The pupil reads the scale of a bench ammeter through this piece, and it keeps dust and fingers off the pointer. It should be cheap; it is used in dry classrooms.

Datum: pointer axis at the mounting face, x across, y up the scale, z outward.
- Base: 77.7 x 62.2 mm, centred at y 19.25, rim top at z 3.6. Small ribs on its sides, y 18 to 40, stand 0.17 mm proud.
- Two pillars at (±32.5, 2), tops at z 7.6, for ST2.2 screws with heads 4.2 mm across and 1.8 mm high. Heads must not stand proud.
- Zero button at (0, -6): 7 mm head with its underside at z 9.4, 5.4 mm shank, barbs 3.2 mm below the head.
- Tallest parts inside: z 7.1 on the axis, z 6.3 elsewhere.
- The scale lies above y 22 and must be seen clearly. The mechanism, within 11 mm of the axis, should be masked.

Yearly need: 100,000.

Polystyrene is clear and cheap, and I accept that it is brittle. But it charges when it is wiped, most of all in dry air, and the charge pulls the light pointer off its reading. A bare cover does nothing against this, so before the button goes in, each cover is dipped in a clear antistatic coating and dried. I choose a water-based one with a conductive polymer, of a grade for polystyrene: it still works in dry air, where the common soap-like dips fail, and has no strong solvent to craze the window. Its film is only about a micron thick, so the fits stay as they are. The dip adds a step to each cover, and I accept its cost for a true reading. The mould is polished and parts at the rim, so every feature has to leave along z.

The shell is 80 x 64.5 mm, with its top at z 11 and 1.5 mm walls. Below z 3.6 it thins to a 1 mm skirt, and the step forms a ledge that rests all round on the base's rim against dust. The skirt clears the base by 0.15 mm, so the base's ribs grip it by 0.02 mm a side and hold the far end, where there are no screws.

To mask the mechanism I cover y -11 to 13 with small pyramids, 2 mm apart and 0.5 mm high. They break up the view, leave 1 mm of wall under them, and end well below the scale.

The screw heads sit in wells at z 8.8, with their tops at z 10.6. The button turns in a boss 2.95 mm long, which leaves its barbs 0.25 mm of play.

The model, in FreeCAD:

```python
"""Cover, of clear polystyrene, dipped in a clear antistatic coating before the button goes in."""

import FreeCAD as App
import Part
from FreeCAD import Vector
from math import radians, tan

DRAFT = 0.6
AXIS_UP = 13  # from the lower edge of the cover
COVER_W, COVER_L, COVER_H, COVER_T = 80, 64.5, 11, 1.5
COVER_Y = COVER_L / 2 - AXIS_UP
COVER_SCREWS = [(-32.5, 2), (32.5, 2)]
COVER_SEAT, PILLAR_Z, SKIRT_T, RIM_Z = 8.8, 7.6, 1, 0.2  # a ledge above the cover's skirt shuts all round on the head base
PYRAMID, PYRAMID_H, PYRAMIDS, PYRAMID_Y = 2, 0.5, (38, 12), 1  # they mask the movement
RIB_PITCH, RIBS, RIB_Y, RIB_Z = 0.6, 39, 1.3, 3.6  # fine ribs on both sides, as far as the pyramids reach
BUTTON_D, BUTTON_Y, BUTTON_Z = 7, -6, 9.4
SHANK_R = 2.7
SHANK_L = 3.2
SHANK_PLAY = 0.25
BASE_H = 3.6


def pins(points, d, start, end, draft=DRAFT):
    """Bosses or cored holes along z, d across at start and narrowing toward end."""
    height = abs(end - start)
    return Part.makeCompound([
        Part.makeCone(
            d / 2, d / 2 - height * tan(radians(draft)), height, Vector(x, y, start), Vector(0, 0, end - start)
        )
        for x, y in points
    ])


def wedge(width, length, height, dx, dy):
    """A box about the z axis, up or down from z = 0, its sides drawn in by dx and dy at the far end."""
    x, y = width / 2, length / 2
    solid = Part.makeWedge(-x, 0, -y, dy - y, dx - x, x, abs(height), y, y - dy, x - dx)
    return solid.rotated(Vector(0, 0, 0), Vector(1, 0, 0), 90 if height > 0 else -90)


def block(inset, radius, height):
    """The cover's outline, inset and with rounded corners, drawn up with a draft of 1 degree."""
    width, length = COVER_W - 2 * inset, COVER_L - 2 * inset
    shrink = height * tan(radians(1))
    corners = []
    for sx, sy, angle in ((1, 1, 0), (-1, 1, 90), (-1, -1, 180), (1, -1, 270)):
        centre = Vector(sx * (width / 2 - radius), sy * (length / 2 - radius), 0)
        corner = Part.makeCone(radius, radius - shrink, height, centre, Vector(0, 0, 1), 90)
        corners.append(corner.rotated(centre, Vector(0, 0, 1), angle))
    along = wedge(width, length - 2 * radius, height, shrink, 0)
    across = wedge(width - 2 * radius, length, height, 0, shrink)
    solid = along.multiFuse([across] + corners).removeSplitter().Solids[0]
    return solid.translated(Vector(0, COVER_Y, 0))


def round_top(solid, height, radius):
    """Fillet all the edges of the top face."""
    return solid.makeFillet(radius, [e for e in solid.Edges if e.BoundBox.ZMin > height - 0.01])


def rectangle(side, z):
    """A square wire about the z axis."""
    s = side / 2
    return Part.makePolygon([Vector(-s, -s, z), Vector(s, -s, z), Vector(s, s, z), Vector(-s, s, z), Vector(-s, -s, z)])


ceiling, valley, lean = COVER_H - COVER_T, COVER_H - PYRAMID_H, tan(radians(1))

pyramid = Part.makeLoft([rectangle(PYRAMID - 0.1, valley), rectangle(0.1, COVER_H - 0.02)], True)
pyramids = Part.makeCompound([
    pyramid.translated(
        Vector((i - (PYRAMIDS[0] - 1) / 2) * PYRAMID, PYRAMID_Y + (j - (PYRAMIDS[1] - 1) / 2) * PYRAMID, 0)
    )
    for i in range(PYRAMIDS[0])
    for j in range(PYRAMIDS[1])
])
# the room between the pyramids
pattern_w, pattern_l = PYRAMID * PYRAMIDS[0], PYRAMID * PYRAMIDS[1]
pattern = Part.makeBox(pattern_w, pattern_l, 1, Vector(-pattern_w / 2, PYRAMID_Y - pattern_l / 2, valley))
for x, y in COVER_SCREWS:
    pattern = pattern.cut(Part.makeCylinder(3.2, 1, Vector(x, y, valley)))
pattern = pattern.cut(Part.makeCylinder(4.6, 1, Vector(0, BUTTON_Y, valley)))
pattern = pattern.cut(pyramids)

groove_outline = Part.makePolygon(
    [Vector(-0.2, 0, RIB_Z), Vector(0.03, -0.27, RIB_Z), Vector(0.03, 0.27, RIB_Z), Vector(-0.2, 0, RIB_Z)]
)
groove = Part.Face(groove_outline).extrude(Vector(-lean * COVER_H, 0, COVER_H))
grooves = Part.makeCompound([
    groove.translated(Vector(COVER_W / 2 - RIB_Z * lean, RIB_Y + (i - (RIBS - 1) / 2) * RIB_PITCH, 0))
    for i in range(RIBS)
])

# webs from the bosses to the walls
web_h = PILLAR_Z + 0.3 - ceiling
web = wedge(6.4, 5, web_h, abs(web_h) * lean, abs(web_h) * lean)
webs = Part.makeCompound([
    web.translated(Vector(x + side * 3.2, y, ceiling)) for side, (x, y) in zip((-1, 1), COVER_SCREWS)
])

cover = round_top(block(0, 1.6, COVER_H), COVER_H, 0.6)
cover = cover.cut(round_top(block(COVER_T, 0.6, ceiling), ceiling, 0.4))
cover = cover.cut(block(SKIRT_T, 0.6, BASE_H))
cover = cover.cut(Part.makeBox(2 * COVER_W, 2 * COVER_L, RIM_Z, Vector(-COVER_W, -COVER_L, 0)))
cover = cover.fuse(webs)
cover = cover.fuse(pins(COVER_SCREWS, 6.8, ceiling, PILLAR_Z, 1))  # bosses under the screws and the button
cover = cover.fuse(pins([(0, BUTTON_Y)], 9.4, ceiling, BUTTON_Z - 1.1, 1))
cover = cover.fuse(pins([(0, BUTTON_Y)], 7.7, ceiling, BUTTON_Z - SHANK_L + SHANK_PLAY, 1))
cover = cover.removeSplitter()
cover = cover.cut(pins(COVER_SCREWS, 4.8, COVER_H, COVER_SEAT, 1))
cover = cover.cut(pins([(0, BUTTON_Y)], BUTTON_D + 0.6, COVER_H, BUTTON_Z, 1))
for x, y in COVER_SCREWS:
    cover = cover.cut(Part.makeCylinder(2.6 / 2, COVER_H, Vector(x, y, 0)))
cover = cover.cut(pins([(0, BUTTON_Y)], 2 * SHANK_R + 0.25, BUTTON_Z, BUTTON_Z - SHANK_L))
cover = cover.cut(grooves)
cover = cover.cut(grooves.rotated(Vector(0, RIB_Y, 0), Vector(0, 0, 1), 180))
cover = cover.cut(pattern)

result = cover
Part.show(result)
```
